Inside a miniature rotary table, this piece joins a hardened pinion to the table above it and carries the main bearings' inner rings. On the common axis, measured up from the unit's base, the pinion's 5.02 mm shank runs from 13.3 to 19.0 mm above the ends of its teeth, two bearings of 12 mm bore with 13.8 mm inner-ring rims fill 14 to 22 mm, the table's hub reaches down to 19.5 mm, and the body's floor lies at 12.9 mm. Three M1.6 screws at radius 4.2 (60, 180, 300°) come down to 16.4 mm, and a 2 × 4 mm pin at 0° on the same radius keys the table; stop blows reach 0.56 N·m, and 1,500 pieces are needed each year.

The shank and the bearings must share one axis, so bore, journal and shoulder are ground in one holding after turning from C45 bar.

A shoulder 13.6 mm wide and 0.7 thick carries the lower inner ring without touching the outer one, and clears the body's floor by 0.4 mm. Its underside seats on the ends of the pinion's teeth, which fixes its height. The 11.99 mm journal slides into both bearings and ends at 19.1 mm, 0.4 below the table's hub. Tightening the screws therefore squeezes the inner rings and never closes the hub on the flange.

The 5.00 mm bore gives 0.02 mm interference on the shank. Threads 3.5 mm deep leave the screws 2.7 mm of engagement. The pin is pressed into a blind seat 2 mm deep, with a narrower hole below it so that it cannot sink. At 4.2 mm radius it carries 0.56 N·m / 4.2 mm = 133 N.

The model, in FreeCAD:

```python
"""Pinion flange. Drawn at its height above the base. It seats on the ends of the teeth, and both main bearings stack on it."""

import math
import FreeCAD as App
import Part
from FreeCAD import Vector

M1_6 = (1.6, 0.35)
BREAK = 0.2  # chamfer at the mouths of holes and on small edges
LEAD_IN = 0.3  # chamfer where a fit begins
SLIP = 0.01  # comes off a journal, so that it slides into its bearing and no ball is pressed on
DRILL_POINT = 118
MAIN_BEARING, MAIN_Z = (12, 18, 4), 14  # bore, outside and width of each of a pair of 6701, and the height at which the lower one starts
INNER_SHOULDER_D = 13.6
HUB_Z = 19.5
TABLE_SCREW_R = 4.2
TABLE_SCREW_ANGLES = (60, 180, 300)
PIN_D = 2
PIN_R = 4.2
PIN_SEAT, PIN_DRILL_D, PIN_DRILL_DEPTH = 2, 1.85, 2.5
FLANGE_Z = 13.3
SHANK_D = 5
FLANGE_TOP = HUB_Z - 0.4  # short of the table's hub, so that the screws clamp even the narrowest inner rings
FLANGE_THREAD = 3.5


def around(radius, angle):
    return radius * math.cos(math.radians(angle)), radius * math.sin(math.radians(angle))


def core(thread):
    """The tap drill's diameter."""
    return thread[0] - thread[1]


def drill_depth(thread, depth):
    """How deep the tap drill's full diameter goes under a thread of that depth."""
    return depth + 1.6 * thread[1]


def point(diameter):
    """Length of a drill's point."""
    return diameter / 2 / math.tan(math.radians(DRILL_POINT / 2))


def turned(*profile):
    """A solid of revolution about Z from (diameter, z) corners."""
    corners = [Vector(d / 2, 0, z) for d, z in profile]
    face = Part.Face(Part.makePolygon(corners + corners[:1]))
    return face.revolve(Vector(0, 0, 0), Vector(0, 0, 1), 360)


def tapped(thread, depth):
    """The room of a blind tapped hole with its chamfer, from z = 0 down."""
    d, bottom = thread[0], -drill_depth(thread, depth)
    return turned((0, 0), (d + 2 * BREAK, 0), (d, -BREAK), (d, -depth), (core(thread), -depth),
                  (core(thread), bottom), (0, bottom - point(core(thread))))


TABLE_SCREWS = [around(TABLE_SCREW_R, a) for a in TABLE_SCREW_ANGLES]

head = MAIN_BEARING[0] - SLIP
flange = turned((SHANK_D + 2 * LEAD_IN, FLANGE_Z), (INNER_SHOULDER_D, FLANGE_Z), (INNER_SHOULDER_D, MAIN_Z), (head, MAIN_Z),
                (head, FLANGE_TOP - LEAD_IN), (head - 2 * LEAD_IN, FLANGE_TOP), (SHANK_D, FLANGE_TOP), (SHANK_D, FLANGE_Z + LEAD_IN))
for x, y in TABLE_SCREWS:
    flange = flange.cut(tapped(M1_6, FLANGE_THREAD).translated(Vector(x, y, FLANGE_TOP)))
pin_hole = turned((0, 0), (PIN_D + BREAK, 0), (PIN_D, -BREAK / 2), (PIN_D, -PIN_SEAT), (PIN_DRILL_D, -PIN_SEAT),
                  (PIN_DRILL_D, -PIN_DRILL_DEPTH), (0, -PIN_DRILL_DEPTH))
flange = flange.cut(pin_hole.translated(Vector(PIN_R, 0, FLANGE_TOP)))

result = flange
Part.show(result)
```
